An actuator's rod slides through this bearing in the barrel's front cap.

- Rod: 39.9 mm, ground and hard chromed, up to 167 mm/s, 250 mm stroke.
- Seat in the cap: 50 mm bore, 18 mm deep from its inner face, ending on a lip with a 41 mm bore.
- Side load: 375 N with the rod fully out, from the actuator's own weight.
- At the end of travel a rubber buffer presses on the inner face; this part takes up to 4.7 kN of that along the rod. The face must be flush with the cap.
- Grease from assembly, indoor dust, 5 to 40 °C.
- Running clearance about 0.1 mm on diameter once fitted.

Yearly need: 300.

375 N on 39.9 × 17 mm of bore is 0.55 MPa, light work for greased phosphor bronze on chrome. Bronze also takes the buffer's blow: 4.7 kN on the end ring is under 10 MPa, and the lip behind holds the bush in place.

I turn bore and seat in one chucking from bronze tube, so the wall is even all round. The outside is 50.08 mm, a press fit in the 50 mm seat. Pressing closes the bore, so I turn it to 40.04 mm and expect 40.0 mm once fitted, which leaves the 0.1 mm asked for.

The length is the full 18 mm, from the lip to flush with the cap. All four edges have 0.5 mm chamfers: outside they start the press fit, inside they keep a sharp edge off the chrome.

The part in CadQuery (millimetres):

```python
"""Rod bush."""

import cadquery as cq

EDGE = 0.5
ROD_D = 40
BUSH_D, BUSH_L, BUSH_PRESS = 50, 18, 0.08  # flush with the cap's boss
BUSH_BORE = ROD_D + BUSH_PRESS / 2  # pressing closes it to 40, which is 0.1 over the ground rod

bush = (
    cq.Workplane("XY")
    .circle((BUSH_D + BUSH_PRESS) / 2)
    .circle(BUSH_BORE / 2)
    .extrude(BUSH_L)
    .faces("<Z or >Z")
    .edges()
    .chamfer(EDGE)
)

result = bush
```
